The fastest wheel in a servo's gear train takes its drive from a brass motor pinion: 14 teeth, module 0.3, 20 degrees, profile shift +0.2, on an axis 9.9 mm away. The wheel passes the torque to a small steel pinion on its own axis, whose end is a ring of tooth stubs 3.64 mm across.

Heights count from the bush that this gear runs on. The deck's face is 0.3 mm below that level, and the next gear's rim passes 1.4 mm above it. The motor pinion's teeth reach from -0.9 to +1.2 mm.

Expect 5.2 N at the teeth at stall and up to 11,300 rpm, with constant reversals, in grease. The shop cuts nothing finer than module 0.3. Quantity: 20,000 a year.

At module 0.3 the 9.9 mm centres leave 66 teeth for the pair, so this wheel has 52, a step of 3.7:1. Its shift of -0.2 answers the pinion's +0.2.

A face of 0.8 mm is plenty: 5.2 N / (0.8 x 0.3 mm) is 22 MPa before the form factor. It also leaves 0.6 mm below the next gear's rim, and a thin wheel adds little inertia where the train turns fastest.

The middle is a plain round bore of 3.6 mm. The pinion's stubs are 0.04 mm larger and bite into it like a knurl, so no key or thick hub is needed. I use 16MnCr5, turned, hobbed, case-hardened and ground, for wear at this speed. The bore, and the faces for 1 mm round it, are masked from carburising: they must stay softer than the pinion's case-hardened stubs, which cannot bite into a hard case and might crack it. The teeth are thinned by 0.02 mm for running clearance.

The part in FreeCAD (millimetres):

```python
"""First wheel."""

import math
import FreeCAD as App
import Part
from FreeCAD import Vector

PRESSURE_ANGLE, BACKLASH = 20, 0.02  # off the thickness of this wheel's teeth; the motor pinion's are thinned by 0.05
FIRST_WHEEL = (0.3, 52, -0.2, BACKLASH)  # module 0.25 is finer than the finest hob
FIRST_T = 0.8
SMALL_STUB_D = 3.6  # the wheel's bore; the pinion's teeth, turned down to 3.64, grip in it as a knurl

Z = Vector(0, 0, 1)


def tip_d(gear):
    module, teeth, shift, _ = gear
    return module * (teeth + 2 + 2 * shift)


def root_d(gear):
    module, teeth, shift, _ = gear
    return module * (teeth - 2.5 + 2 * shift)


def polar(radius, degrees):
    return Vector(radius * math.cos(math.radians(degrees)), radius * math.sin(math.radians(degrees)), 0)


def tooth_gaps(gear):
    """The gaps between involute teeth, with round roots. A tooth stands on +x."""
    module, teeth, shift, backlash = gear
    angle, pitch_r = math.radians(PRESSURE_ANGLE), module * teeth / 2
    base_r, root_r, out_r = pitch_r * math.cos(angle), root_d(gear) / 2, tip_d(gear) / 2 + 0.02
    thickness = module * (math.pi / 2 + 2 * shift * math.tan(angle)) - backlash

    def flank(radius, side):
        roll = math.acos(min(base_r / radius, 1))
        half_gap = math.pi / teeth - thickness / (2 * pitch_r) - (math.tan(angle) - angle) + (math.tan(roll) - roll)
        return polar(radius, side * math.degrees(half_gap))

    fillet_r = root_r + 0.25 * module
    start_r = max(base_r, fillet_r)
    edges = [Part.Arc(flank(fillet_r, -1), Vector(root_r, 0, 0), flank(fillet_r, 1)).toShape()]
    for side in (-1, 1):
        if start_r > fillet_r:
            edges.append(Part.LineSegment(flank(fillet_r, side), flank(start_r, side)).toShape())
        points = [flank(start_r + share * (out_r - start_r), side) for share in (0, 0.4, 1)]
        edges.append(Part.Arc(*points).toShape())
        edges.append(Part.LineSegment(flank(out_r, side), Vector(out_r + module, 0, 0)).toShape())
    gap = Part.Face(Part.Wire(Part.sortEdges(edges)[0]))
    return [gap.rotated(Vector(), Z, (i + 0.5) * 360 / teeth) for i in range(teeth)]


# the blank is turned half a tooth, so that its seam falls in a gap
blank = Part.makeCylinder(tip_d(FIRST_WHEEL) / 2, FIRST_T).rotated(Vector(), Z, 180 / FIRST_WHEEL[1])
gaps = [gap.translated(Vector(0, 0, -1)).extrude(Vector(0, 0, FIRST_T + 2)) for gap in tooth_gaps(FIRST_WHEEL)]
bore = Part.makeCylinder(SMALL_STUB_D / 2, FIRST_T + 2, Vector(0, 0, -1))
wheel = blank.cut(gaps + [bore])

result = wheel
Part.show(result)
```
